A drone's electronics bay is reached through a window in its 1.5 mm roof plate. This part closes the window, under a canopy that keeps the rain off. 300 are needed a year.
- The window is a regular twelve-sided opening, 175 mm across flats, with 12 mm corner radii and a flat facing +x. The part lies flush in it.
- It rests on six M3 standoffs at 76 mm radius from the window's centre, the first at 30° from +x, then every 60°. Their tops are level with the roof plate's underside.
- A thin receiver lead passes from above into the bay at the window's edge, on the -x side.
- Sockets at 50 V lie in the bay below.
- It carries no load beyond a hand's touch. The aircraft is short of mass, so each gram counts.

Nothing loads this cover, so mass and insulation choose the material. In 1.5 mm phenolic laminate it weighs about 46 g; aluminium of the same size would weigh twice that and would conduct above 50 V sockets. The sheet thickness also brings it flush with the roof.

It is routed flat, 172 mm across flats, which leaves 1.5 mm to the window all round. Six 3.4 mm holes take the standoff screws. The lead needs one notch at the edge. I cut the same 8 mm radius notch every 60°, so the hatch can go back in any of six positions and still leave the lead its way. Six windows, 22 x 11 mm over all, are cut in the middle area.

The part in build123d (millimetres):

```python
"""Hatch."""

import math
from functools import cache
from build123d import *

def sin(angle):
    return math.sin(math.radians(angle))


def cos(angle):
    return math.cos(math.radians(angle))


def polar(radius, angle):
    return radius * cos(angle), radius * sin(angle)


ARMS = range(6)
M3_CLEAR = 3.4
PLATE_T = 1.5
HATCH_R = 86
HATCH_NOTCH = 8
HATCH_SLOTS = [(x, y) for x in (-36, 36) for y in (-40, 0, 40)]
STANDOFFS = [polar(76, 30 + 60 * k) for k in ARMS]


def holes(d, spots, z, depth):
    """Upright holes from height z; a negative depth goes down."""
    add([Solid.make_cylinder(d / 2, abs(depth), Plane((x, y, min(z, z + depth)))) for x, y in spots], mode=Mode.SUBTRACT)


def raised(sketch, start, end, plane=Plane.XY, mode=Mode.ADD):
    extrude(plane.offset(start) * sketch, end - start, dir=plane.z_dir, mode=mode)


def outline(corners):
    """A polygon of (x, y) or (x, y, corner radius)."""
    with BuildSketch() as shape:
        add(Face(Wire.make_polygon([c[:2] for c in corners])))
        for x, y, radius in (c for c in corners if len(c) == 3):
            fillet(shape.vertices().sort_by_distance((x, y, 0))[0], radius)
    return shape.sketch


def mirrored(corners):
    return corners + [(-x, *rest) for x, *rest in reversed(corners) if x]


def spun(x, y, angle):
    return x * cos(angle) - y * sin(angle), x * sin(angle) + y * cos(angle)


def round_the_body(spots):
    return [spun(x, y, 60 * k) for k in ARMS for x, y in spots]


def hatch_outline(apothem):
    return outline([(*polar(apothem / cos(15), 15 + 30 * k), 12) for k in range(12)])


@cache
def make_hatch():
    window = outline(mirrored([(11, -5, 1.6), (11, 2, 1.6), (5, 2, 1), (5, 6, 1.6)]))
    with BuildPart() as hatch:
        raised(hatch_outline(HATCH_R), 0, PLATE_T)
        holes(2 * HATCH_NOTCH, round_the_body([(HATCH_R, 0)]), 0, PLATE_T)
        holes(M3_CLEAR, STANDOFFS, 0, PLATE_T)
        for x, y in HATCH_SLOTS:
            raised(Pos(x, y) * window, 0, PLATE_T, mode=Mode.SUBTRACT)
    return hatch.part


result = make_hatch()
```
